- Closes the left side of a UAV's fuselage under the wing, from belly to back at the centre plane.
- Datum: the front frame's plane and the belly; x aft, z up. Frames stand at x 0, 430, 1,080, 1,600 and 2,160. The fuselage is 840 wide.
- The wing's leading edge crosses at x 1,100, z 876. Its underside dips to z 801 at x 1,460, and the wing is already in place.
- A camera's round drum, 316 in diameter, comes through the belly on the centre plane at x 693.
- A removable radome covers the back ahead of x 365. Its fixing line climbs from z 691 at x 0 to z 796 at x 310, then over the back.
- Load: about 5.5 kN of vertical shear at 2.5 g.
- 24 a year.

Spread over some 800 mm of height, 5.5 kN of shear is under 5 MPa in a 1.52 mm sheet. I choose that thickness to keep a large panel stiff between frames up to 650 mm apart, not for strength. The material is 5052-H32, stretched over a punch and trimmed.

Splitting the fuselage at the centre plane lets this half slide on from the side, with the wing, tanks and cables already in. It is bonded to the five frames.

Three cuts shape it. The upper edge follows the wing's underside with 1 mm of room. At the belly a notch 322 mm long and 161 mm deep makes half of a square opening, 3 mm clear of the camera's drum. The belly slopes about 8 degrees there, so the notch's long edge is cut square to the sheet, 161 mm from the centre plane. A level cut would thin it to a knife edge over some 10 mm, and make the notch 171 mm deep on the outer face. At the front top the sheet ends 18 mm beyond the radome's fixing line, enough to carry a row of 5.4 mm holes for clinch nuts, some 70 to 105 mm apart.

The part in FreeCAD (millimetres):

```python
"""Left mid skin.

x runs aft from the UAV's nose tip, y to the right, z up from the ground; the brief's datum lies at x 2900, z 694.
"""

import math
import FreeCAD as App
import Part
from FreeCAD import Vector

LEFT = -1
UPPER, LOWER = 1, -1
FAR = 3000  # reach of a cut that goes right through
HEAVY_SKIN = 1.52
LAP = 18  # from a screw row to the edge of a cover, and to the edge of the skin under it
FUSELAGE = (
    (0, 0, 1020, 1020, 1020, 2.0, 2.0, 0.6), (50, 105, 927, 1150, 1020, 2.0, 2.0, 0.5), (135, 178, 843, 1243, 1020, 2.0, 2.05, 0.4),
    (290, 260, 737, 1378, 1020, 2.05, 2.25, 0.45), (440, 312, 698, 1467, 1020, 2.1, 2.5, 0.6), (600, 349, 694, 1558, 1020, 2.1, 2.7, 0.8),
    (1045, 402, 694, 1742, 1035, 2.15, 3.0, 1), (1400, 417, 694, 1824, 1050, 2.2, 3.1, 1), (1780, 420, 694, 1854, 1060, 2.25, 3.2, 1),
    (2230, 420, 694, 1812, 1075, 2.3, 3.2, 1), (2700, 420, 694, 1708, 1090, 2.45, 3.2, 1), (3120, 420, 694, 1627, 1110, 2.7, 3.2, 1),
    (3450, 420, 694, 1588, 1120, 2.9, 3.2, 1), (3800, 420, 694, 1575, 1130, 3.0, 3.2, 1), (5400, 420, 694, 1574, 1130, 3.0, 3.2, 1),
    (5960, 414, 697, 1572, 1130, 3.0, 3.2, 1), (6600, 378, 735, 1528, 1125, 2.8, 2.9, 1), (7085, 325, 779, 1455, 1112, 2.5, 2.6, 1),
    (7676, 243, 850, 1330, 1090, 2.15, 2.15, 1), (7850, 184, 904, 1272, 1088, 2.0, 2.0, 1), (7940, 106, 982, 1193, 1087, 2.0, 2.0, 1),
    (7975, 0, 1087, 1087, 1087, 2.0, 2.0, 1))
HUMP_ROW = ((440, 1455), (1340, 1222), (2420, 1222), (3210, 1490), (3265, 1520), (3265, 1620))  # screw rows, seen from the side
SCREW_PITCH = 105
BULKHEAD_X = (2900, 3980, 5060, 6140)  # a fuel tank lies between each two
SPAR_X = 4360
KINK_Y = 2300
JOINT_Y = 2900
TIP_Y = 9945
WING = ((0, 4000, 1570, 1600, 210, 5260, 1525), (KINK_Y, 4000, 1570, 1600, 210, 5260, 1525),
        (JOINT_Y, 4000, 1570, 1600, 210, 5095, 1540), (TIP_Y, 4135, 1712, 1732, 92, 4750, 1703))
DROOP = 7  # of the trailing edge
NOSE_R = 23
SURFACE_CHORD = 160
EDGE_T = 3.2
KNEE = 62
WEDGE = (NOSE_R - EDGE_T / 2) / SURFACE_CHORD
CAMERA_X = 3593
CAMERA_BASE_R = 158


def spread(a, b, count):
    """count even steps from a to b, with both ends."""
    return [a + (b - a) * k / count for k in range(count + 1)]


def interval(rows, key):
    """The number of the row that begins the interval around key."""
    return min(max(sum(r[0] <= key for r in rows) - 1, 0), len(rows) - 2)


def straight(rows, key):
    """The row at key, on straight lines between the given rows."""
    k = interval(rows, key)
    t = (key - rows[k][0]) / (rows[k + 1][0] - rows[k][0])
    return [a + (b - a) * t for a, b in zip(rows[k][1:], rows[k + 1][1:])]


def slopes(rows):
    rates = [[(v - u) / (b[0] - a[0]) for u, v in zip(a[1:], b[1:])] for a, b in zip(rows, rows[1:])]
    return [rates[0], *([2 * p * q / (p + q) if p * q > 0 else 0 for p, q in zip(a, b)] for a, b in zip(rates, rates[1:])), rates[-1]]


def faired(rows, key):
    """The row at key, on smooth curves that never overshoot the given rows."""
    k = interval(rows, key)
    h = rows[k + 1][0] - rows[k][0]
    t = (key - rows[k][0]) / h
    return [(1 + 2 * t) * (1 - t) ** 2 * a + t * (1 - t) ** 2 * h * p + t * t * (3 - 2 * t) * b + t * t * (t - 1) * h * q
            for a, b, p, q in zip(rows[k][1:], rows[k + 1][1:], *slopes(rows)[k:k + 2])]


def turn_at(x):
    """x as an angle, which closes both ends of the fuselage round."""
    return math.acos(max(-1, min(1, 1 - 2 * (x - FUSELAGE[0][0]) / (FUSELAGE[-1][0] - FUSELAGE[0][0]))))


def control_rows(spans=40):
    """The fuselage's rows at even steps of turn_at, as the control points of a fair curve."""
    rows = tuple((turn_at(r[0]), *r[1:]) for r in FUSELAGE)
    even = [faired(rows, t) for t in spread(0, math.pi, spans)]
    inner = [[(8 * b - a - c) / 6 for a, b, c in zip(*even[k - 1:k + 2])] for k in range(1, spans)]
    return [[2 * a - b for a, b in zip(even[0], inner[0])], even[0], *inner, even[-1], [2 * a - b for a, b in zip(even[-1], inner[-1])]]


CONTROL_ROWS = control_rows()


def station(x):
    rows = CONTROL_ROWS
    t = turn_at(x) / math.pi * (len(rows) - 3)
    k = min(int(t), len(rows) - 4)
    t -= k
    return [((1 - t) ** 3 * a + (3 * t ** 3 - 6 * t * t + 4) * b + (3 * t + 3 * t * t - 3 * t ** 3 + 1) * c + t ** 3 * d) / 6 for a, b, c, d in zip(*rows[k:k + 4])]


def stations(x0, x1):
    """Places for a loft's sections, closer together toward the fuselage's ends."""
    t0, t1 = turn_at(x0), turn_at(x1)
    inner = [FUSELAGE[0][0] + (FUSELAGE[-1][0] - FUSELAGE[0][0]) * (1 - math.cos(t)) / 2 for t in spread(t0, t1, max(6, round((t1 - t0) * 28)))]
    return [x0, *inner[1:-1], x1]


def on_curve(corners, t):
    return tuple((1 - t) ** 3 * a + 3 * t * (1 - t) ** 2 * b + 3 * t * t * (1 - t) * c + t ** 3 * d for a, b, c, d in zip(*corners))


def heading(corners, t):
    return Vector(*((1 - t) ** 2 * (b - a) + 2 * t * (1 - t) * (c - b) + t * t * (d - c) for a, b, c, d in zip(*corners))).normalize()


def curve_through(corners, start, middle, end):
    """A cubic that begins and ends in the same directions as the given one, through three new points."""
    a, b = heading(corners, 0), heading(corners, 1)
    rest, across_both = (middle - (start + end) * 0.5) * (8 / 3), a.cross(b)
    first, last = (rest.cross(w).dot(across_both) / across_both.dot(across_both) for w in (b, a))
    return [(p.x, p.y, p.z) for p in (start, start + a * first, end - b * last, end)]


def where(corners, axis, value):
    """The place on a cubic at which one coordinate has the value."""
    low, high, rising = 0, 1, corners[3][axis] > corners[0][axis]
    for _ in range(32):
        t = (low + high) / 2
        low, high = (t, high) if (on_curve(corners, t)[axis] < value) == rising else (low, t)
    return t


def quarter(x, way):
    """The right upper or lower quarter of a section as a cubic, from the widest line to the centre plane."""
    half, keel, crown, mid, above, below, chine = station(x)
    end, full = (crown, above) if way > 0 else (keel, below)
    pull = (0.5 ** (1 / full) - 0.5) * 8 / 3
    return (x, half, mid), (x, half, mid + (end - mid) * pull * chine), (x, half * pull, end), (x, 0, end)


def normal(x, way, t):
    lengthwise = Vector(*on_curve(quarter(x + 0.2, way), t)) - Vector(*on_curve(quarter(x - 0.2, way), t))
    return heading(quarter(x, way), t).cross(lengthwise).normalize() * way


def grown(x, way, out):
    """That quarter, out outside the fuselage."""
    corners = quarter(x, way)
    points = []
    for t in (0, 0.5, 1):
        n = normal(x, way, t)
        points.append(Vector(*on_curve(corners, t)) + Vector(0, n.y, n.z) * (out / (n.y ** 2 + n.z ** 2)))
    return curve_through(corners, *points)


def half_width(x, z):
    corners = grown(x, UPPER if z > station(x)[3] else LOWER, 0)
    return on_curve(corners, where(corners, 2, z))[1]


def height(x, y, way, out=0.0):
    """z of the upper or lower surface at y."""
    corners = grown(x, way, out)
    return on_curve(corners, where(corners, 1, abs(y)))[2]


def seat(x, z, side):
    """The point on the fuselage's side at x and z, and the direction square to the skin there."""
    way = UPPER if z > station(x)[3] else LOWER
    t = where(quarter(x, way), 2, z)
    n = normal(x, way, t)
    p = on_curve(quarter(x, way), t)
    return Vector(p[0], side * p[1], p[2]), Vector(n.x, side * n.y, n.z)


def half_ring(x, out, side):
    """The poles of the two edges of half a section, from the keel to the crown."""
    return [[Vector(px, side * py, pz) for px, py, pz in grown(x, way, out)[::way]] for way in (LOWER, UPPER)]


def bezier(poles):
    curve = Part.BezierCurve()
    curve.setPoles(poles)
    return curve.toShape()


def strip(x, side, wall):
    """A section of a side skin as a closed wire."""
    outer, inner = half_ring(x, 0, side), half_ring(x, -wall, side)
    return Part.Wire([*(bezier(p) for p in outer), Part.makeLine(outer[-1][-1], inner[-1][-1]),
                      *(bezier(p) for p in inner[::-1]), Part.makeLine(inner[0][0], outer[0][0])])


def shifted(row, by):
    """A row of corners, moved to its left."""
    ways = [(Vector(*b) - Vector(*a)).normalize() for a, b in zip(row, row[1:])]
    lefts = [Vector(-w.y, w.x, 0) for w in ways]
    moves = [lefts[0], *((a + b) * (1 / (1 + a.dot(b))) for a, b in zip(lefts, lefts[1:])), lefts[-1]]
    return [(p[0] + m.x * by, p[1] + m.y * by) for p, m in zip(row, moves)]


def aerofoil(nose, crest, knee, tail, way, out):
    """One surface of a section as three cubics: nose to crest, crest to knee, and straight to the tail."""
    rise, reach, slope = crest[1] - nose[1], knee[0] - crest[0], (tail[1] - knee[1]) / (tail[0] - knee[0])
    front = [nose, (nose[0], nose[1] + 0.62 * rise), (nose[0] + 0.45 * (crest[0] - nose[0]), crest[1]), crest]
    quarter_turn = App.Rotation(Vector(0, 0, 1), 90 * way)
    points = [Vector(*on_curve(front, t)) + quarter_turn.multVec(heading(front, t)) * out for t in (0, 0.5, 1)]
    front = [p[:2] for p in curve_through(front, *points)]
    lift = way * out * math.hypot(1, slope)
    middle = [front[-1], (crest[0] + reach / 3, front[-1][1]), (knee[0] - reach / 3, knee[1] + lift - slope * reach / 3), (knee[0], knee[1] + lift)]
    return front, middle, [(x, knee[1] + lift + slope * (x - knee[0])) for x in spread(knee[0], tail[0], 3)]


def level(runs, x):
    """The height of an aerofoil's surface at x."""
    corners = next((run for run in runs if x <= run[-1][0]), runs[-1])
    return on_curve(corners, where(corners, 0, x))[1]


def dotted(corners, count=12):
    return [on_curve(corners, t) for t in spread(0, 1, count)]


def wing_foil(y, way, out):
    nose_x, nose_z, mid, thick, tail_x, tail_z = straight(WING, abs(y))
    back = SURFACE_CHORD + KNEE
    knee = App.Rotation(Vector(0, 0, 1), -DROOP).multVec(Vector(-back, way * (EDGE_T / 2 + WEDGE * back), 0))
    return aerofoil((nose_x, nose_z), (SPAR_X, mid + way * thick / 2), (tail_x + knee.x, tail_z + knee.y), (tail_x, tail_z + way * EDGE_T / 2), way, out)


def row_of_screws(row, side, pitch=SCREW_PITCH):
    """Seats at even steps along a row, measured on the surface; none on the centre line."""
    seats = []
    for a, b in zip(row, row[1:]):
        fine = [(x, half_width(x, z), z) for x, z in zip(spread(a[0], b[0], 80), spread(a[1], b[1], 80))]
        fine = [p for p in fine if p[1] > 30]
        if len(fine) > 1:
            run = [0]
            for p, q in zip(fine, fine[1:]):
                run.append(run[-1] + math.dist(p, q))
            steps = spread(0, run[-1], max(1, round(run[-1] / pitch)))[bool(seats):]
            seats += [straight([(s, p[0], p[2]) for s, p in zip(run, fine)], s) for s in steps]
    return [seat(x, z, side) for x, z in seats]


NUT_HOLE = 5.4


def drills(seats, diameter, reach=8):
    """Cylinders for holes square to a skin."""
    return [Part.makeCylinder(diameter / 2, 2 * reach, p - n * reach, n) for p, n in seats]


def side_polygon(points):
    """Straight lines between points seen from the side."""
    return Part.makePolygon([Vector(x, 0, z) for x, z in points])


def through(wire):
    """A cutter right through the part, from an outline seen from the side."""
    return Part.Face(wire).translated(Vector(0, -FAR, 0)).extrude(Vector(0, 2 * FAR, 0))


def saddle(x1):
    """Room for the wing on the fuselage's back, seen from the side."""
    front, middle, wedge = wing_foil(0, LOWER, 1)
    edges = []
    for corners in (front, middle):
        curve = Part.BSplineCurve()
        curve.interpolate([Vector(x, 0, z) for x, z in dotted(corners)])
        edges.append(curve.toShape())
    rest = side_polygon([middle[-1], (x1, level([front, middle, wedge], x1)), (x1, 1800), (front[0][0], 1800), front[0]])
    return Part.Wire(edges + rest.Edges)


def keel_notch(x0, x1, half, side, wall):
    """A cutter for one side of an opening in the keel, with its long edge square to the sheet."""
    x = (x0 + x1) / 2
    n = seat(x, height(x, half, LOWER), side)[1]
    inside = height(x, half, LOWER, -wall)
    edge = [(side * half + k * n.y, inside + k * n.z) for k in (-20, 20)]  # from above the sheet to below it
    points = [Vector(x0, y, z) for y, z in (*edge, *((-side, z) for _, z in edge[::-1]))]
    return Part.Face(Part.makePolygon(points + points[:1])).extrude(Vector(x1 - x0, 0, 0))


def hump_outline(by):
    row = shifted(HUMP_ROW, by)
    x0 = row[0][0] - 900
    start = (x0, straight(row[:2], x0)[0])
    return side_polygon([start, *row[1:-1], (row[-1][0], 2000), (x0, 2000), start])


side = LEFT
x0, x1 = BULKHEAD_X[0], BULKHEAD_X[2]  # joints

skin = Part.makeLoft([strip(x, side, HEAVY_SKIN) for x in stations(x0, x1)], True, False, False, 8)
skin = skin.cut(through(hump_outline(LAP)))
skin = skin.cut(through(saddle(x1 + 10)))
skin = skin.cut(keel_notch(CAMERA_X - CAMERA_BASE_R - 3, CAMERA_X + CAMERA_BASE_R + 3, CAMERA_BASE_R + 3, side, HEAVY_SKIN))
skin_screws = [s for s in row_of_screws(HUMP_ROW, side) if x0 < s[0].x < x1]
skin = skin.cut(drills(skin_screws, NUT_HOLE))

result = skin
Part.show(result)
```
